The driver's middle window in a model tram needs a raised surround on the outside of the cab front.

1. The cab front is curved in plan, with an outer radius of 100 mm, and straight from top to bottom.
2. Heights are from the top of the rail below the window. The window is 21 mm wide and runs from 6 to 35.5 mm.
3. A destination display, 26 mm wide, starts at 37.5 mm. The surround should close up to it.
4. The trim of the windows on either side begins 19 mm from the middle.
5. The surround must lie on the curve without being forced, and must not cover any of the window.
6. Touched now and then in cleaning; used indoors and on dry days outside.
7. 2,000 a year.

The surround curves in one direction only, so it can be cut flat and then bent. I use 1 mm plywood, laser-cut and bent hot over a form to an inner radius of 100 mm. The part then lies on the cab front without strain on the glue.

The opening matches the window, 21 by 29.5 mm. The outside is 25 mm wide, which leaves 2 mm on each side: twice the thickness, enough to survive cutting and handling. It also leaves more than 6 mm to the trim of the side windows.

The top member is 2 mm high and ends at 37.5 mm, against the destination display. The bottom member is 4 mm high and stops 2 mm above the rail.

CAD program (FreeCAD, mm):

```python
"""Centre frame. Heights count from the ground: the top of the rail below the window is at z = 73.5.
The z axis is the centre of the cab front's curve, and the outside faces -y."""

from math import sqrt
import FreeCAD as App
import Part
from FreeCAD import Vector

THIN = 1
FRAME = 2
CAB_R = 100
CENTRE_W, CENTRE_Z, CENTRE_LIGHT_Z = 25, (75.5, 111), (79.5, 109)

r = CAB_R + THIN
x, y = CENTRE_W / 2, -sqrt(r**2 - (CENTRE_W / 2) ** 2)
inner = CAB_R / r

z = CENTRE_Z[0]
outer_left, outer_right = Vector(-x, y, z), Vector(x, y, z)
inner_left, inner_right = Vector(-x * inner, y * inner, z), Vector(x * inner, y * inner, z)
outline = Part.Wire([
    Part.Arc(outer_left, Vector(0, -r, z), outer_right).toShape(),
    Part.LineSegment(outer_right, inner_right).toShape(),
    Part.Arc(inner_right, Vector(0, -CAB_R, z), inner_left).toShape(),
    Part.LineSegment(inner_left, outer_left).toShape(),
])
panel = Part.Face(outline).extrude(Vector(0, 0, CENTRE_Z[1] - CENTRE_Z[0]))

light_w = CENTRE_W - 2 * FRAME
centre_light = Part.makeBox(
    light_w, r + 1, CENTRE_LIGHT_Z[1] - CENTRE_LIGHT_Z[0],
    Vector(-light_w / 2, -(r + 1), CENTRE_LIGHT_Z[0]),
)

result = panel.cut(centre_light)
Part.show(result)
```
